At the foot of each drone leg, this joint connects the leg to the skid that it lands on.

The datum is the skid's centre:

- Skid: tube 12 mm in diameter, square to the leg, passing right through and glued in. Rubber balls 22 mm across on its ends, 195 mm out, touch the ground.
- Leg: tube 25 mm in diameter, splayed 15° outward from upright, its end 14 mm above the skid's axis, measured along the leg. An M3 × 35 bolt crosses it 15 mm from that end, square to both the leg and the skid.
- Level landing: 150 N upward. A nose-first landing can put 125 N on one ball.
- Nothing may touch the ground before the balls.
- If something must break in a bad landing, it should be cheap to replace.

It lives in sun and dust. Production is 100 a year.

A hundred pieces with two crossing bores suit printing better than a mould with side cores. ASA stands sunlight.

It is printed with the leg's socket down, so the layers lie along the skid, the direction in which the barrel bends. The socket's floor slopes at 45° and the skid's bore is a teardrop, so neither needs support inside.

The socket is 25.2 mm in bore, 22 mm deep and 30 mm outside. The skid's barrel is 56 mm long, to spread the skid's bending, and 18 mm across, which keeps it 2 mm off the ground. Small bosses make it 31 mm wide at the bolt, so 4 mm of the 35 mm bolt is left for a lock nut.

A nose-first landing brings 125 × 0.195 = 24 N·m into the socket, or about 1.7 kN at its ends. That is near the limit of a 2.4 mm wall, so the tee is one of the first pieces to give, and it is cheap to print again.

The part in build123d (millimetres):

```python
"""Tee."""

import math
from functools import cache
from build123d import *

TUBE_D = 25
M3_CLEAR = 3.4
SKID_D = 12
TEE_D, TEE_H, TEE_FLOOR, TEE_BOLT_Z, BARREL_D, BARREL_L = 30, 36, 14, 29, 18, 56
LEAD_IN = 0.4


def turned(*points):
    """A solid of revolution about z through (radius, z) corners."""
    with BuildPart() as part:
        with BuildSketch(Plane.XZ) as half:
            Polygon(*points, align=None)
        revolve(half.sketch, Axis.Z)
    return part.part


def holes(points, d, plane=Plane.XY, depth=None):
    """Drills square to a plane: right through, or so deep under it."""
    tool = Solid.make_cylinder(d / 2, depth or 600, Plane((0, 0, -(depth or 300))))
    return [plane.location * Pos(x, y) * tool for x, y in points]


def lead_in(d, plane):
    """The chamfer at the mouth of a bore that goes in under a plane."""
    return plane.location * Solid.make_cone(d / 2 - 1, d / 2 + LEAD_IN, 1 + LEAD_IN, Plane((0, 0, -1 - LEAD_IN)))


def around(radius, count, start=0.0, side=0.0):
    """Points on a circle, each moved sideways along its tangent."""
    turns = [math.radians(start + 360 / count * k) for k in range(count)]
    return [(radius * math.cos(a) - side * math.sin(a), radius * math.sin(a) + side * math.cos(a)) for a in turns]


@cache
def make_tee():
    with BuildPart() as tee:
        add(turned((0, 0), (BARREL_D / 2 - 0.5, 0), (TEE_D / 2, TEE_FLOOR - 2), (TEE_D / 2, TEE_H), (0, TEE_H)))
        Cylinder(BARREL_D / 2, BARREL_L, rotation=(90, 0, 0))
        with Locations((0, 0, TEE_BOLT_Z)):
            Cylinder(4, TEE_D + 1, rotation=(0, 90, 0))
        add(holes([(0, 0)], TUBE_D + 0.2, Plane.XY.offset(TEE_H), TEE_H - TEE_FLOOR), mode=Mode.SUBTRACT)
        add(turned((0, TEE_FLOOR - 6), (TUBE_D / 2 - 7.5, TEE_FLOOR - 6), (TUBE_D / 2 - 1.5, TEE_FLOOR), (0, TEE_FLOOR)), mode=Mode.SUBTRACT)  # a pitched floor prints without support
        add(lead_in(TUBE_D + 0.2, Plane.XY.offset(TEE_H)), mode=Mode.SUBTRACT)
        with BuildSketch(Plane.XZ):
            Circle(r := SKID_D / 2 + 0.1)
            Polygon(*around(r, 1, -130), (0, -r / math.cos(math.radians(40))), *around(r, 1, -50), align=None)  # a teardrop
        extrude(amount=BARREL_L, both=True, mode=Mode.SUBTRACT)
        add(holes([(0, TEE_BOLT_Z)], M3_CLEAR, Plane.YZ), mode=Mode.SUBTRACT)
    return tee.part


result = make_tee()
```
